- 600 a year, two per boat: each mounts one standard servo that moves a pushrod of a jet drive.
- Datum: the servo's output axis; x along its case, y across.
- Servo: case 40.4 x 20, its middle at x −10.1, passing down through this part. Its ears rest on top, with M4 screws at x −34.85 and 14.65, y ±5. Its fixed lead, 4 thick, leaves the case's end at x −30.3, y 0, 22 below the ears' seat.
- Support: two M4 threads at x −22 and 8, y −22, in lugs above this part, level with the ears' seat.
- Rod force: up to 400 N along x when the servo stalls, acting 22 above the ears' seat and then 36 from the line of the support screws.
- Inside a dry hull that may see some condensation.
- The servo must come off without loose nuts.

The plate turns the servo's four-hole pattern into two screws on one side. It is flat, so I laser-cut it from 5052 sheet and tumble the edges; in a dry hull this alloy can stay bare.

The thickness is 4 mm because the servo's M4 screws are threaded straight into it: more than five turns, and no nuts to drop.

The stalled rod twists the plate round its two support screws. That puts 400 x 36 / 30 = 480 N crosswise on each, with 200 N along the rod, about 520 N together. On 4 x 4 mm the bearing pressure is 32 MPa, which suits this sheet. The rod's height adds 400 x 22 / 30 = 293 N of pull on one screw.

The window is 40.9 mm wide, half a millimetre over the case, and open at the edge away from the support screws. The outline, 61.5 x 45 mm, leaves 4 mm outside the servo's threads. Between window and support holes stand 9.5 mm of metal, where the twisting load passes.

A closed window wouldn't let the servo in: its 4 mm lead would have to pass the window's end, where there is only half a millimetre of play. So the window runs out at its full 40.9 mm width through the edge at y 16, and the servo slides in from that side with its lead under the plate. That leaves two arms of 10.3 x 4 mm. The rod's height puts 400 x 22 / 49.5 = 178 N up or down on each, which bends it with 66 MPa at the window's inner edge; its share of the rod force, 200 N, adds 29 MPa. 5052-H32 yields at about 190 MPa.

CAD program (OpenSCAD, mm):

```openscad
// Servo plate.

$fn = 96;

CLEAR_4 = 4.5;  // clearance hole
SERVO_L = 40.4;
SERVO_W = 20;
SERVO_AXIS = 10.1;
SERVO_HOLES = [49.5, 10];
SERVO_PLATE_T = 4;
SERVO_PLATE_HOLES = [[-22, -22], [8, -22]];
SERVO_MIDDLE = SERVO_AXIS - SERVO_L / 2;
SERVO_EARS = [for (a = [-1, 1], b = [-1, 1]) [SERVO_MIDDLE + a * SERVO_HOLES[0] / 2, b * SERVO_HOLES[1] / 2]];

module rounded_rectangle(size, r) {
    offset(r = r)
        square([size[0] - 2 * r, size[1] - 2 * r], center = true);
}

module plate() {
    translate([0, 0, -SERVO_PLATE_T])
        linear_extrude(height = SERVO_PLATE_T)
            difference() {
                translate([SERVO_MIDDLE, -6.5])
                    rounded_rectangle([SERVO_HOLES[0] + 12, 45], 4);
                // open at the far edge: the servo slides in with its lead under the plate
                translate([SERVO_MIDDLE - (SERVO_L + 0.5) / 2, -(SERVO_W + 0.5) / 2])
                    square([SERVO_L + 0.5, 45]);
                for (p = SERVO_EARS)
                    translate(p) circle(r = 2);
                for (p = SERVO_PLATE_HOLES)
                    translate(p) circle(d = CLEAR_4);
            }
}

plate();
```
